On the outside of each flipper a hub sits on the end of its drive shaft, and something has to keep it there. The hub's end face is flat and 34 mm across, with a hexagonal hole of 17 mm across flats. The shaft's end lies 0.5 mm below that face and has an M6 thread, 14 mm deep. A shoulder on the shaft stops the hub from behind, so pulling the two together locks them. Torque goes through the hexagon and is not your concern.

This will be the outermost point of the whole robot. It scrapes along door frames and stair stringers, in wet and grit, so it should add little width and have nothing that catches. There are four flippers on a robot, which makes 48 a year.

The part must bridge a hexagon of 19.6 mm across corners and press on the hub around it. A disc of 30 mm leaves a bearing ring at least 5 mm wide. With about 6 kN from the M6 screw on 457 mm², the pressure is only 13 MPa, so 6061-T6 is ample. It is turned from bar.

Because the shaft ends 0.5 mm short, the disc bears on the hub alone and the screw really clamps.

A raised head would catch on door frames, so the screw is countersunk. An M6 head is 13.4 mm wide and needs 3.4 mm of depth; a thickness of 5 mm holds it flush and leaves 1.6 mm below. The outer edge has a 1.5 mm chamfer, which lets the robot slide off a corner.

CAD program (OpenSCAD, mm):

```openscad
// End washer.

$fn = 96;

THREAD = 6;
CLEAR = 6.6;  // ISO 273 medium
SINK = 2.24;  // ISO 10642 head, times the thread
END_WASHER_D = 30;
END_WASHER_T = 5;
CHAMFER = 1.5;

// (radius, z) along the turned outline
END_WASHER = [
    [CLEAR / 2, 0],
    [END_WASHER_D / 2, 0],
    [END_WASHER_D / 2, END_WASHER_T - CHAMFER],
    [END_WASHER_D / 2 - CHAMFER, END_WASHER_T],
    [THREAD * SINK / 2, END_WASHER_T],
    [CLEAR / 2, END_WASHER_T - (THREAD * SINK - CLEAR) / 2]
];

rotate_extrude()
    polygon(END_WASHER);
```
